Design the stiffener for the back wall of a vacuum oven chamber. Two go on each wall, level, with centre lines 75 mm above and below its middle; 1200 a year.

The wall is 4 mm of 304 stainless and spans 450 mm. It's flat for 210 mm either side of the middle, then curves into the sides. Atmosphere presses on it with 0.101 N/mm², and each rib looks after 150 mm of its height. The heated side walls next to it may reach 265 °C.

The rib goes on the outside. Ports stand close by: one 14 mm across centred 37 mm above the middle, another 14 mm across 118 mm below it, and a 28 mm tube 164 mm above. Insulation board goes over the rib, so keep within 25 mm of the wall.

The rib has to turn a thin wall into a stiff one within 25 mm. A channel with its legs on the wall does that: the wall closes it into a box, and its two weld lines leave no free strip of wall wider than 125 mm.

It is 5 mm 304, the wall's own material, so both grow alike and weld without trouble. Laser and two bends make it.

The section is 50 wide and 25 high. Load is 0.1013 × 150 = 15.2 N/mm. Simply supported over 450 mm, that bends the rib with 385 N m. With only the 50 mm of wall under it counted, stress is about 80 MPa, below the roughly 118 MPa at which hot 304 yields. The corners, bent in one piece with the wall, will lower it.

The width leaves 6 mm to the nearest port. The length of 416 mm ends 2 mm inside the flat at each end, so the legs stay on the wall.

CAD program (CadQuery, mm):

```python
"""Back rib. Origin at the middle of its length, on the wall's outer face; x is up the wall, y along the rib, z away from the wall."""

import cadquery as cq

RIB_W = 50
RIB_H = 25
RIB_T = 5
BACK_RIB = 416

length = BACK_RIB
height = RIB_H

inside = (
    cq.Workplane("XY")
    .box(RIB_W - 2 * RIB_T, length, height - RIB_T, centered=(True, True, False))
    .edges("|Y and >Z")
    .fillet(RIB_T)
)

channel = (
    cq.Workplane("XY")
    .box(RIB_W, length, height, centered=(True, True, False))
    .edges("|Y and >Z")
    .fillet(2 * RIB_T)
    .cut(inside)
)

result = channel
```
